The left half of an inspection drone's streamlined body keeps rain off the frame and electronics. 60 a year, outdoors, -25 to 55 °C, as light as possible. Datum: x left from the middle plane, y aft from the rotors' centre, z up from the ground, in mm.
- Meets its mirrored half at x = 0; a closing piece ends the body at y 240.
- Encloses a frame that reaches x 158. Propellers sweep to x 280.
- Wing underside: a plane through y -109, z 556, falling 13.5° aft; leave 1.4 for a seal.
- Battery frame, 298.8 x 256.8, at y -1, from below.
- Equipment door frame, 282.8 x 184.8, at y -245, z 285, facing aft and 25° down.
- Camera window 82 x 28 at y -364.
- 14 mm legs: the front one crosses the side between z 236, where its axis is at y -337, and z 318, where it is at y -347; the rear one leaves the belly at x 135, y 216.
- Driver access from the side at (y, z) -18, 503; 110, 477; -362, 450; 214, 450.

The body carries little load, so a thin skin will do, and a large smooth shape at 60 a year suits vacuum forming over a one-sided mould. ASA stands sun and weather. The wall is 1 mm.

The half has to come off its mould sideways, so crown and belly slope 3° and meet the other half in a slight ridge. The edge stops 0.075 mm short of the middle plane, which leaves a glue line of 0.15 between the halves.

All openings are routed after forming, with 0.6 mm of play round the frames and 1 mm round the window. The front leg crosses the side at a shallow angle, so it gets a long, narrow slot; the rear leg gets a 17 mm round hole. Four 12 mm holes let a driver reach the screws. The wing's seat is cut parallel to the wing, 1.4 mm below it, with an upright front. A 2.5 mm drain sits in the lowest part of the nose.

CAD program (CadQuery, mm):

```python
"""Left shell."""

import cadquery as cq
from math import atan, cos, degrees, hypot, radians, sin, tan

SIDES = (-1, 1)  # the aircraft's right and left
CORNERS = [(-1, -1), (1, -1), (1, 1), (-1, 1)]  # front right, front left, rear left, rear right
DRAIN_D = 2.5
CHORD = 382
INCIDENCE = 13.5
WING_Y = -109
WING_Z = 556
NOSE_R = 10.5
ROOT_BOLTS = [(-18, 503), (110, 477)]
DECK_Z, DECK_END, SHELL_WALL, GLUE_LINE = 428, 240, 1, 0.15
ACCESS_D = 12
NOSE_DRAIN = (17, -388)
SHELL_DRAFT = 3  # the crown rises and the belly falls to a slight ridge
BODY = [(-724, 16, 2, 329, 338, 347, 2, 2.2, 0), (-716, 40, 4, 310, 337, 364, 2, 2.3, 10), (-695, 68, 7, 282, 335, 392, 2.1, 2.4, 14), (-660, 95, 12, 255, 329, 425, 2.3, 2.5, 14),
        (-590, 128, 24, 216, 319, 477, 2.6, 2.6, 12), (-520, 150, 40, 188, 313, 522, 3, 2.7, 8), (-440, 166, 62, 163, 312, 560, 3.4, 2.8, 3), (-380, 175, 80, 151, 312, 577, 3.6, 2.8, 0),
        (-340, 178, 92, 152, 316, 583, 3.7, 2.8, 0), (-305, 180, 106, 171, 328, 586, 3.7, 2.8, 0), (-275, 181, 120, 215, 350, 586, 3.7, 2.7, 0), (-245, 181, 126, 285, 385, 585, 3.7, 2.6, 0),
        (-215, 181, 132, 355, 425, 583, 3.7, 2.5, 0), (-185, 181, 140, 395, 452, 580, 3.7, 2.4, 0), (-150, 181, 148, 420, 468, 576, 3.7, 2.4, 0), (-115, 180, 151, DECK_Z, 474, 572, 3.8, 2.4, 0),
        (-60, 179, 151, DECK_Z, 474, 564, 4, 2.4, 0), (40, 177, 151, DECK_Z, 470, 546, 4.4, 2.4, 0), (150, 173, 151, DECK_Z, 462, 522, 4.6, 2.4, 0), (260, 167, 151, DECK_Z, 454, 498, 4.6, 2.4, 0)]
SEAL_GAP = 1.4
SADDLE_R = 10
BAY_Y = -1
BAY_RIM = (300, 258)
WINDOW_Y = -364
WINDOW = (84, 30)
HATCH_LEAN, ROUTER_TILT = 25, 30  # the opening is routed from below, so many degrees from upright
HATCH = cq.Plane((0, -245, 285), (1, 0, 0), (0, cos(radians(HATCH_LEAN)), -sin(radians(HATCH_LEAN))))  # the nose's rear wall
HATCH_SIZE = (284, 186)
SKID_X = 248
LEG_D = 14
SPLAY = 15
RAKE = 6.5
SKID_FRONT = -310
KNEE_Y = 254
KNEE_T = 104
SOCKET_Z = 450
SOCKET_T_UP = (SOCKET_Z - LEG_D / 2) / cos(radians(SPLAY))
SOCKET_RAKE = degrees(atan(tan(radians(RAKE)) / cos(radians(SPLAY))))


def skid_frame(side):
    return cq.Plane((side * SKID_X, 0, LEG_D / 2), (0, 1, 0), (cos(radians(SPLAY)), 0, side * sin(radians(SPLAY))))


def leg_y(end, t):
    """The front (-1) or rear (1) leg's y at the height t."""
    return (SKID_FRONT if end < 0 else KNEE_Y + KNEE_T * tan(radians(RAKE))) - t * tan(radians(RAKE))


def on_leg(side, end, z):
    """Where a leg's axis passes the height z."""
    t = (z - LEG_D / 2) / cos(radians(SPLAY))
    return skid_frame(side).toWorldCoords((leg_y(end, t), t, 0))


def outline(y, half, flat, z0, mid, z1, n_up, n_down, tuck, seam):
    """An outline across y, beyond x = seam: crown, bilge and a flat belly. n is 2 for an ellipse and 4 for a full section."""
    up, down = ((8 * 2 ** (-1 / n) - 4) / 3 for n in (n_up, n_down))
    drop = down * (mid - z0)
    draft, lean = tan(radians(SHELL_DRAFT)), drop * tan(radians(tuck))
    turn = flat + down * (half - flat) - lean / 2
    crown = [(0, z1), (up * half, z1 - up * half * draft), (half, mid + up * (z1 - mid - half * draft)), (half, mid)]
    bilge = [(half, mid), (half - lean, mid - drop), (turn, z0 + (turn - flat) * draft), (flat, z0)]
    edges = [cq.Edge.makeBezier([cq.Vector(x, y, z) for x, z in points]) for points in (crown, bilge)]
    rest = [(flat, y, z0), (seam, y, z0 - (flat - seam) * draft), *[(seam, y, z1 - seam * draft)] * (seam < 0), (0, y, z1)]
    return cq.Wire.assembleEdges([*edges, *[cq.Edge.makeLine(cq.Vector(*a), cq.Vector(*b)) for a, b in zip(rest, rest[1:])]])


def even(rows, count):
    """Rows at even steps, on curves that pass through the given ones and never overshoot them."""
    steps = [hypot(b[0] - a[0], max(abs(v - u) for u, v in zip(a[1:6], b[1:6]))) for a, b in zip(rows, rows[1:])]
    rates = [[(v - u) / h for u, v in zip(a, b)] for a, b, h in zip(rows, rows[1:], steps)]
    slopes = [rates[0], *([2 * p * q / (p + q) if p * q > 0 else 0 for p, q in zip(a, b)] for a, b in zip(rates, rates[1:])), rates[-1]]
    out = []
    for i in range(count):
        s, k = i * sum(steps) / (count - 1), 0
        while k < len(steps) - 1 and s > steps[k]:
            s, k = s - steps[k], k + 1
        t, h = s / steps[k], steps[k]
        out.append([(1 + 2 * t) * (1 - t) ** 2 * a + t * (1 - t) ** 2 * h * p + t * t * (3 - 2 * t) * b + t * t * (t - 1) * h * q for a, b, p, q in zip(rows[k], rows[k + 1], slopes[k], slopes[k + 1])])
    return out


def hull(rows, count, wall, seam):
    """A smooth solid along y through the rows; with a wall, the room inside it."""
    rows = even(rows, count)
    if wall:
        near = [(rows[max(k - 1, 0)], rows[min(k + 1, count - 1)]) for k in range(count)]
        inset = lambda a, b, i: wall * hypot(1, (b[i] - a[i]) / (b[0] - a[0]))
        rows = [[r[0], r[1] - inset(a, b, 1), r[2], r[3] + inset(a, b, 3), r[4], r[5] - inset(a, b, 5), *r[6:]] for r, (a, b) in zip(rows, near)]
        for k, j in ((0, 1), (-1, -2)):
            part = wall / abs(rows[j][0] - rows[k][0])
            rows[k] = [a + (b - a) * part for a, b in zip(rows[k], rows[j])]
    return cq.Workplane(obj=cq.Solid.makeLoft([outline(*r, seam) for r in rows]))


def body_half(wall=0.0):
    """The left half of the fuselage; its room runs a little past the seam."""
    return hull(BODY, 36, wall, -6 if wall else 0)


SADDLE_FLAT = NOSE_R - (NOSE_R + SEAL_GAP - SADDLE_R) * tan(radians(45 - INCIDENCE / 2))  # where the seat's flat begins


def wing_saddle():
    """What the wing takes out of the shell's top; its front stands upright."""
    seat = -SEAL_GAP
    corner = SADDLE_FLAT - SADDLE_R * tan(radians(45 - INCIDENCE / 2))
    return (
        cq.Workplane("YZ", origin=(-200, 0, 0))
        .polyline([(corner, seat), (CHORD, seat), (CHORD, 80), (corner - (80 - seat) * tan(radians(INCIDENCE)), 80)])
        .close()
        .extrude(400)
        .edges("|X").edges("<Z").edges("<Y")
        .fillet(SADDLE_R)
        .rotate((0, 0, 0), (1, 0, 0), -INCIDENCE)
        .translate((0, WING_Y, WING_Z))
    )


FRONT_LEG_SLOT = (236, 318)  # heights between which the front leg passes the skin


def front_leg_slot():
    """An oval through the shell's side."""
    low, high = (on_leg(1, -1, z) for z in FRONT_LEG_SLOT)
    half = hypot(high.y - low.y, high.z - low.z) / 2
    return (
        cq.Workplane("YZ", origin=(155, (low.y + high.y) / 2, (low.z + high.z) / 2))
        .transformed(rotate=(0, 0, SOCKET_RAKE))
        .polyline([(0, -half - 16), (7.6, -half + 8), (7.6, half - 14), (0, half + 20), (-7.6, half - 14), (-7.6, -half + 8)])
        .close()
        .extrude(40)
        .edges("|X").edges("not(<Z or >Z)").fillet(30)
        .edges("|X").edges("<Z").fillet(4)
        .edges("|X").edges(">Z").fillet(3.5)
    )


def belly_openings():
    """Battery bay, window and the rear leg's hole."""
    leg = on_leg(1, 1, DECK_Z)
    bay = cq.Workplane("XY", origin=(0, BAY_Y, DECK_Z)).box(*BAY_RIM, 40).edges("|Z").fillet(10)
    window = cq.Workplane("XY", origin=(0, WINDOW_Y, 150)).box(*WINDOW, 40).edges("|Z").fillet(8)
    leg_hole = cq.Workplane("XY", origin=(leg.x, leg.y, DECK_Z - 20)).circle(8.5).extrude(40)
    return bay, window, leg_hole


FRAME_WAY = cq.Vector(0, sin(radians(ROUTER_TILT)), -cos(radians(ROUTER_TILT)))


def hatch_opening():
    corners = [HATCH.toWorldCoords((x * HATCH_SIZE[0] / 2, y * HATCH_SIZE[1] / 2, 0)) for x, y in CORNERS]
    face = cq.Face.makeFromWires(cq.Wire.makePolygon(corners, close=True))
    face = face.fillet2D(12, face.Vertices()).translate(FRAME_WAY * -20)
    return cq.Workplane(obj=cq.Solid.extrudeLinear(face, FRAME_WAY * 40))


LEG_ACCESS = [(leg_y(end, SOCKET_T_UP), SOCKET_Z) for end in SIDES]
ACCESS = ROOT_BOLTS + LEG_ACCESS  # y and z of the holes for a driver, to the wing's and the legs' screws


def make_left_shell():
    room = cq.Workplane("XY", origin=(GLUE_LINE / 2, -750, 100)).box(
        200 - GLUE_LINE / 2, DECK_END - GLUE_LINE / 2 + 750, 500, centered=False
    )
    shell = body_half().cut(body_half(SHELL_WALL)).intersect(room).cut(wing_saddle())
    for opening in belly_openings():
        shell = shell.cut(opening)
    access = cq.Workplane("YZ", origin=(160, 0, 0)).pushPoints(ACCESS).circle(ACCESS_D / 2).extrude(30)
    drain = cq.Workplane("XY", origin=(*NOSE_DRAIN, 140)).circle(DRAIN_D / 2).extrude(20)
    return shell.cut(hatch_opening()).cut(front_leg_slot()).cut(access).cut(drain)


result = make_left_shell()
```
